To keep condensate and dirt out of a valve's lower shaft bore, a closure is wanted that goes in by hand and can be taken out again for service. Counting inward from a plane 0.4 mm outside the bore's rim, since the body's cast end slopes by 3°, the bore is 16 mm wide and 7 mm deep, with a groove of 18 mm diameter from 2.5 to 4.5 mm, and a toothed retaining ring fills the space beyond 5.7 mm. The iron can reach 130 °C; there is no water pressure behind the closure, and 20,000 are used a year.

The bore asks for something soft that snaps in, and the iron's 130 °C rules out polyethylene caps. EPDM bears the heat and is moulded in one piece.

The plug is a cup 5.6 mm high, just short of the retaining ring. Its outer part is 16.6 mm across, so it presses on the 16 mm bore all round and seals. A bead of 17.6 mm springs into the groove and catches by 0.8 mm on each side. From the bead the plug tapers to 15 mm at its inner end, which starts it in the bore.

The inner side is hollow above a 2.5 mm floor, so the bead can give way inward as it passes the bore. The outer face stands 0.4 mm proud of the iron at the bore's rim.

CAD program (CadQuery, mm):

```python
"""Plug. A rubber cup whose bead snaps into the groove; polyethylene would not bear the body's 130 C."""

import cadquery as cq
from math import radians, tan

FOOT_Z = 68
PLUG_BORE = 16
PLUG_Z = -61
CATCH_D = 18
CATCH_Z = 2.5


def slope(angle):
    return tan(radians(angle))


def turned(*points):
    """A solid of revolution about z, from (r, z) points."""
    return cq.Workplane("XZ").polyline(points).close().revolve(360, (0, 0, 0), (0, 1, 0))


def peg(d, z0, z1, draft):
    """A round peg or core pin that is d across at z0 and narrows toward z1."""
    return turned((0, z0), (d / 2, z0), (d / 2 - abs(z1 - z0) * slope(draft), z1), (0, z1))


r, bead, high = PLUG_BORE / 2 + 0.3, CATCH_D / 2 - 0.2, FOOT_Z + PLUG_Z - 1.4
plug = turned(
    (0, 0), (r, 0), (r, CATCH_Z), (bead, CATCH_Z), (bead, CATCH_Z + 0.8), (r - 0.8, high), (0, high)
).cut(peg(PLUG_BORE - 5, high, 2.5, 3))

result = plug
```
